A hardened steel shaft in a micro servo needs a bearing at its lower end. Its journal is 1.785 mm across and reaches down to 0.85 mm below the upper face of an aluminium deck. The deck has a 2.6 mm hole for the bearing and is just 1.0 mm thick, with the motor directly beneath.

A small gear spins on the same journal. Its flat underside runs 0.2 mm above the deck and must never rub on aluminium.

The shaft turns at 617 rpm when free, and pushes sideways with about 160 N when the servo stalls, which is rare; a third of that is normal. Grease is put in at assembly and renewed only when the owner opens the servo. We need 5,000 a year.

High pressure, low speed and little grease suit phosphor bronze against hard steel. The bush is turned from bar in one piece and reamed to 1.8 mm, for 0.015 mm of running play.

The shank is 0.95 mm long, as much as the deck allows while staying 0.05 mm clear of the motor's room. Allowing for the chamfers, 0.75 mm of journal bears: 160 ÷ (1.8 × 0.75) = 119 MPa at stall, and about 40 MPa in normal work. The stall figure is high, but the shaft is then standing still.

At 2.615 mm the shank is a 0.015 mm press in its hole, with a chamfer to start it. The press alone would close the bore by about 0.008 mm, half the running play, so the bush goes in on a hard, polished mandrel that leaves the bore at 1.8 mm. A flange 3.2 mm across and 0.15 mm thick stops it on the deck and gives the gear above a bronze face to run on, with 0.05 mm of clearance.

CAD program (FreeCAD, mm):

```python
"""Lower bush."""

import FreeCAD as App
import Part
from FreeCAD import Vector

EDGE_BREAK = 0.1
BORE, SEAT, FLANGE, SHANK = 1.8, 2.6, 3.2, 0.95
FLANGE_T = 0.15
BUSH_PRESS = 0.015


def seat(d, depth, lead_in, top):
    """A flat-bottomed bore running down from z = top with a chamfered mouth."""
    bore = Part.makeCylinder(d / 2, depth, Vector(0, 0, top - depth))
    mouth = Part.makeCone(d / 2, d / 2 + lead_in, lead_in, Vector(0, 0, top - lead_in))
    return [bore, mouth]


shank = Part.makeCylinder((SEAT + BUSH_PRESS) / 2, SHANK, Vector(0, 0, -SHANK))
bottom_edges = [e for e in shank.Edges if abs(e.CenterOfMass.z + SHANK) < 1e-6]
shank = shank.makeChamfer(EDGE_BREAK, bottom_edges)

flange = Part.makeCylinder(FLANGE / 2, FLANGE_T)
bush = shank.fuse(flange).removeSplitter()
for tool in seat(BORE, FLANGE_T + SHANK, EDGE_BREAK, FLANGE_T):
    bush = bush.cut(tool)

result = bush.removeSplitter()
Part.show(result)
```
